The nose of a warehouse robot needs a cover through which a depth camera looks ahead. From the outer face and the robot's middle: the neighbouring corner covers begin 96.75 out, and the deck's edge lies 9.5 behind the face, its top 211 above the floor. Below, a skirt's edge is 92.8 high over 78.6 each side and rises to 114 at 97.4 out. Two steel posts, 20 wide and centred 75 out, stand 3 behind the face and end 120 high; each has an M4 thread on its centre line, 111 high. The camera is 90 x 25, centred 124 high, its front 7 behind the face, and looks through a bonded window 98 x 35 x 2. The panel must come off from the front, match the white plastic corners and resist flame. 400 panels a year.

The panel is moulded in PC-ABS V0, like the corners beside it. It is 192.5 wide, which leaves 0.5 to each corner, and its lower edge follows the skirt's slope at 1.5.

A 3 mm wall puts its back straight onto the posts. Two 4.5 holes, 75 out and 111 high, take screws from the front. They sit low, so the top needs a stop of its own: a rim folds 9 inward and meets the deck's edge after 0.5 if someone pushes there. Nothing but the panel's stiffness holds the top against a pull.

The camera slot is 91 x 28 outside and narrows at 42 degrees to about 86 x 23, which keeps its edges out of a wide view and leaves a land of 6 for the window's glue.

Slot, holes and rim all release square to the face. With 3 degrees on the rim's top and 1 beneath, the mould needs no slides.

CAD program (build123d, mm):

```python
"""Front panel. Its outer face lies on z = 0 and looks along +z; x runs from the robot's middle, and y is the height above the floor."""

from math import cos, radians, sin
from build123d import *

WALL, DRAFT, SHUT_OFF = 3, 1, 3  # mouldings
SEAM = 0.5
CLEAR = {3: 3.4, 4: 4.5, 5: 5.5, 6: 6.6, 8: 9}  # ISO 273, medium
HALF_W = 263.5
SKIRT_TOP = 115
DECK_TOP = 211
RIM, RIM_T, RIM_R = 9, 2.3, 2
PANEL_HALF = 96.5
FRONT_CHIN = (78, 94)
PANEL_SCREWS = [(-75, 111), (75, 111)]
CAMERA_Z = 124
CAMERA_SLOT = (84, 21)
BELOW = (Align.CENTER, Align.CENTER, Align.MAX)


def both_ways(half):
    """An outline that is symmetric about its second axis, from its right half."""
    return [*half, *[(-x, y) for x, y in reversed(half)]]


def shape(points, radius=0):
    """A polygon as a sketch of its own, with round corners."""
    with BuildSketch() as s:
        with BuildLine():
            Polyline(*points, close=True)
        make_face()
        if radius:
            fillet(s.vertices(), radius)
    return s.sketch if s.sketch.face().normal_at().Z > 0 else Sketch([-s.sketch.face()])


def holes(plane, points, diameter, depth):
    """Holes sunk into the open part from a plane."""
    with Locations(plane), Locations(*points):
        Cylinder(diameter / 2, depth, align=BELOW, mode=Mode.SUBTRACT)


def chin(size, play):
    """An end panel's face."""
    half, low = size
    return shape(both_ways([(half + play / 2, low - play), (PANEL_HALF + play, SKIRT_TOP - play / 2), (PANEL_HALF + play, DECK_TOP + 1)]))


def rim_plane(drop, depth, draft=DRAFT):
    """The panel's top, or the rim's underside: it rises inward by the draft, to that drop under the deck's top at that depth."""
    return Plane((0, DECK_TOP - drop, -depth), (1, 0, 0), (0, cos(radians(draft)), sin(radians(draft))))


CORNER_DEPTH = 36


def panel_blank(face, depth):
    """An end panel's outside, as a solid that deep."""
    with BuildPart() as p:
        extrude(face, -depth)
        split(bisect_by=rim_plane(0, CORNER_DEPTH), keep=Keep.BOTTOM)
        split(bisect_by=rim_plane(SEAM, RIM, SHUT_OFF), keep=Keep.BOTTOM)
        fillet(p.faces().sort_by(Axis.Z)[-1].edges().sort_by(Axis.Y)[-1], RIM_R)
    return p.part


def camera_slot():
    with BuildPart() as p:
        with BuildSketch(), Locations((0, CAMERA_Z)):
            SlotOverall(CAMERA_SLOT[0] + 7, CAMERA_SLOT[1] + 7)
        extrude(amount=-WALL, taper=42)
    return p.part


with BuildPart() as room:
    with Locations((0, 0, -WALL)):
        Box(2 * HALF_W, 2 * HALF_W, RIM, align=BELOW)
    split(bisect_by=rim_plane(RIM_T, CORNER_DEPTH), keep=Keep.BOTTOM)
with BuildPart() as p:
    add(panel_blank(chin(FRONT_CHIN, -SEAM / 2), RIM))
    add(room.part, mode=Mode.SUBTRACT)
    add(camera_slot(), mode=Mode.SUBTRACT)
    holes(Plane.XY, PANEL_SCREWS, CLEAR[4], WALL)

result = p.part
```
